- The fixed part of one surface of a drone's V-tail; users replace it in the field.
- Datum: x out along the panel from the point of the V, y aft from the aircraft's nose, z square to the panel, in mm.
- The body's stub ends at x = 64. Its socket is 52.4 wide, 7.2 thick and 28.5 deep, centred at y = 896. Two M3 screws enter square to the panel at (58, 877) and (58, 893).
- A connector, 10 x 5, meets the root at y = 858.
- The flap hinges on a line from (76, 952) to (301, 1013), on the upper face (+z), by a flexible strip bonded over the gap.
- Its servo, 26 x 23 x 8, has its shaft at (93, 889), parallel to the hinge.
- A 48 x 26 cover closes the servo in from below, with 2.2 mm tapping screws at (84, 896) and (123, 906). A fairing over the servo's pushrod takes the same screws in the upper face, at (85, 885) and (93, 930).
- A bought carbon tube, 4 mm by 230, is available as a spar.
- With its flap, the surface needs about 0.03 m². Air load is 12 N, 110 out from the root.
- 120 a year.

Twelve newtons at 110 mm bend the root by 1.3 N·m. A tang, 28 × 52 × 7 mm, fills the body's socket and takes this at about 4 MPa across its two screw holes, where threaded inserts receive the screws. The carbon spar starts inside the tang and continues outward, so the bending does not end at the root face.

I print the panel in PA12 as a hollow shell with 0.8 mm walls. The servo pocket, plug seat, screw bosses and tang come in the same piece, without moulds. A 1.4 mm web bonds the spar to both skins, and two 1 mm ribs hold the shape further out.

With the flap, the chord shrinks to 86 mm at x = 304, which keeps the load near the root, and the tip beyond is rounded. Near the root the section is about 16 mm thick, enough to bury the 8 mm servo. A recess takes its cover, and a passage beside the servo admits the lead with its plug.

CAD program (FreeCAD, mm):

```python
"""Left tail panel."""

import math
import FreeCAD as App
import Part
from FreeCAD import Vector

SIDES = (1, -1)  # left, right
PLAY = 0.2
WALL = 1.0
THIN = 0.8
SPAN = 2300
HINGE_GAP = 1.2
TAIL_ROOT, TAIL_TIP = (60, 832, 166), (316, 960, 82)  # x, leading edge, chord
TAIL_FOIL, TAIL_EDGE = [(0.03, 0.023), (0.12, 0.041), (0.3, 0.05), (0.55, 0.04)], 0.005  # shares of the chord
TAIL_CAP = [(304, 1), (310, 0.92), (314, 0.75), (TAIL_TIP[0], 0.5)]
STUB_X = 64
FLAP_END = 301
FLAP_GAP = 1.5
TAIL_HINGE = 0.7
TAIL_HORN_X = 76
TANG_Y, TANG, TANG_SCREWS = 896, (28, 52, 7), [(58, 877), (58, 893)]
TAIL_PLUG = (10, 5)
TAIL_SPAR_D, TAIL_SPAR_AT, TAIL_SPAR_LONG, TAIL_WEB, TAIL_RIBS, TAIL_LEAD_Y = 4, 0.46, 230, 1.4, (170, 245), 858
TAIL_SERVO = (26, 23, 8, 6, 12)
CASE_X = 3.5
ROD_SPAN = 66
TAIL_HORN_HIGH = 12
SERVO_PLAY, SERVO_TAPE = 0.3, (20, 20, 0.1)
INSERT_D = 4
PILOT = 1.75


def block(xs, ys, zs):
    """A box between two values on each axis."""
    return Part.makeBox(*(abs(b - a) for a, b in (xs, ys, zs)), Vector(min(xs), min(ys), min(zs)))


def rod(d, start, end):
    """A cylinder from one point to another."""
    way = Vector(end) - Vector(start)
    return Part.makeCylinder(d / 2, way.Length, Vector(start), way)


def tail_point(x, along, high=0.0):
    """A point of the left tail panel; along and high are shares of the chord at x."""
    share = (x - TAIL_ROOT[0]) / (TAIL_TIP[0] - TAIL_ROOT[0])
    lead, chord = (a + (b - a) * share for a, b in zip(TAIL_ROOT[1:], TAIL_TIP[1:]))
    return Vector(x, lead + along * chord, high * chord)


def tail_back(along):
    """Half the thickness of the tail's flat rear part."""
    start, high = TAIL_FOIL[-1]
    return high + (TAIL_EDGE - high) * (along - start) / (1 - start)


def tail_hinge():
    """On the ruddervator's hinge line at its horn: x along the hinge, y aft."""
    a, b = (tail_point(x, TAIL_HINGE, tail_back(TAIL_HINGE)) for x in (TAIL_HORN_X, FLAP_END))
    way = (b - a).normalize()
    up = (Vector(0, 0, 1) - way * way.z).normalize()
    return App.Placement(a, App.Rotation(way, up.cross(way), up, "XZY"))


def linkage(hinge, eye, shaft_z, arm):
    """Place of the servo case in the plane square to a hinge."""
    climb = eye - shaft_z - arm
    shaft_y = -math.sqrt(ROD_SPAN ** 2 - climb ** 2)
    return hinge * App.Placement(Vector(0, shaft_y, shaft_z), App.Rotation())


TAIL_CASE = linkage(tail_hinge(), TAIL_HORN_HIGH, -tail_hinge().Base.z, TAIL_SERVO[4])
FAIRING_SCREWS = [(-9.5, -2, 9.6), (10.5, 40, 8)]
TAIL_COVER_SCREWS = [(-7.5, 9), (CASE_X + TAIL_SERVO[0] + 3.5, 9)]


def tail_outline(x, wall=0.0, end=1.0, share=1.0):
    """The tail's section at x, made smaller by wall, cut off at end, and shrunk to share for the round tip."""
    def point(along, high, side):
        return tail_point(x, 0.6 + (along - 0.6) * share, side * high * share) + Vector(0, 1.5 * wall * (along < 0.1), -side * wall)

    upper, lower = ([point(*p, side) for p in (*TAIL_FOIL, (end, tail_back(end)))] for side in SIDES)
    nose = [*upper[-2::-1], point(0, 0, 0), *lower[:-1]]
    steps = [-4.2, -3.05, -1.95, -1, 0, 1, 1.95, 3.05, 4.2]
    curve = Part.BSplineCurve()
    curve.interpolate(Points=nose, Parameters=steps)
    return Part.Wire([curve.toShape(), *Part.makePolygon([*lower[-2:], *upper[:-3:-1]]).Edges])


def tail_body(start, stop, wall=0.0, end=1.0):
    return Part.makeLoft([tail_outline(x, wall, end) for x in (start, stop)], True, True)


def tail_spar_axis():
    """Start and direction of the spar."""
    start = tail_point(STUB_X - TANG[0] + 1, TAIL_SPAR_AT)
    return start, (tail_point(FLAP_END, TAIL_SPAR_AT) - start).normalize()


def tail_plug_seat(margin, inward):
    wide, high = (size / 2 + margin for size in TAIL_PLUG)
    return block((STUB_X - inward, STUB_X + 4), (TAIL_LEAD_Y - wide, TAIL_LEAD_Y + wide), (-high, high))


def tail_cover_room(play):
    tall, wide, thick, near, _ = TAIL_SERVO
    x, y, top = sum(x for x, _ in TAIL_COVER_SCREWS) / 2, wide / 2 - near, -thick / 2 - 0.1
    long, broad = (tall + 22 + play) / 2, (wide + 3 + play) / 2
    room = block((x - long, x + long), (y - broad, y + broad), (top - 8, top))
    corners = [e for e in room.Edges if abs(e.CenterOfMass.z - (top - 4)) < 0.01]
    return room.makeFillet(3, corners).transformed(TAIL_CASE.toMatrix())


def make_left_tail_panel():
    tall, wide, thick, near, _ = TAIL_SERVO
    case = TAIL_CASE.toMatrix()
    spar, spar_way = tail_spar_axis()
    seat = [block((-5, CASE_X + tall + 1.2), (-near - 1.2, wide - near + 1.2), (-10, 10)),
            block((-12.5, tall + 12), (-near - 2.6, wide - near + 2.6), (-10, -3)),
            *[rod(6, (x, y, -10), (x, y, 10)) for x, y, *_ in TAIL_COVER_SCREWS + FAIRING_SCREWS]]
    web = block((0, TAIL_SPAR_LONG - 1), (-TAIL_WEB / 2, TAIL_WEB / 2), (-10, 10))  # bonds the spar to both skins
    web = web.transformed(App.Placement(spar, App.Rotation(Vector(1, 0, 0), spar_way)).toMatrix())
    ribs = [block((x, x + WALL), (0, SPAN), (-10, 10)).cut(rod(5, tail_point(x - 2, 0.25), tail_point(x + 3, 0.25))) for x in TAIL_RIBS]
    room = tail_body(STUB_X + 2.5, FLAP_END, THIN, TAIL_HINGE - 0.03)
    room = room.cut([web, *ribs, *[solid.transformed(case) for solid in seat]])
    bay = block((-50, 300), (-HINGE_GAP, 100), (-20, 20)).transformed(tail_hinge().toMatrix())
    bay = bay.common(block((0, FLAP_END + FLAP_GAP), (0, SPAN), (-20, 20)))

    tang = block((STUB_X - TANG[0], STUB_X), (TANG_Y - TANG[1] / 2, TANG_Y + TANG[1] / 2), (-TANG[2] / 2, TANG[2] / 2))
    tang = tang.makeChamfer(0.8, [e for e in tang.Edges if e.CenterOfMass.x < STUB_X - TANG[0] + 0.01])

    panel = tail_body(STUB_X, TAIL_CAP[0][0])
    panel = panel.fuse(Part.makeLoft([tail_outline(x, share=share) for x, share in TAIL_CAP], True, False, False, 8))
    panel = panel.fuse(tang).removeSplitter()

    panel = panel.cut(room).cut(bay)
    panel = panel.cut(rod(TAIL_SPAR_D + PLAY, spar - spar_way * 5, spar + spar_way * TAIL_SPAR_LONG))
    panel = panel.cut(tail_plug_seat(PLAY / 2, 1))
    panel = panel.cut([rod(INSERT_D, (x, y, -10), (x, y, 10)) for x, y in TANG_SCREWS])
    pocket = [block((CASE_X - SERVO_PLAY, CASE_X + tall + SERVO_PLAY), (-near - SERVO_PLAY, wide - near + SERVO_PLAY), (-10, thick / 2 + SERVO_TAPE[2])),
              block((-3.5, CASE_X), (-near + 1, wide - near - 3), (-10, thick / 2)),
              block((-1.5, 1.5), (-near, near), (0, 12)),
              block((tall - TAIL_PLUG[0], tall + 1), (-near - 4, 0), (-thick / 2, 2))]  # the lead passes here with its plug
    panel = panel.cut([solid.transformed(case) for solid in pocket])
    panel = panel.cut(tail_cover_room(2 * PLAY))
    panel = panel.cut([rod(PILOT, (x, y, -10), (x, y, 3)).transformed(case) for x, y in TAIL_COVER_SCREWS])
    panel = panel.cut([rod(PILOT, (x, y, z - 8), (x, y, z)).transformed(case) for x, y, z in FAIRING_SCREWS])
    return panel.removeSplitter()


result = make_left_tail_panel()
Part.show(result)
```
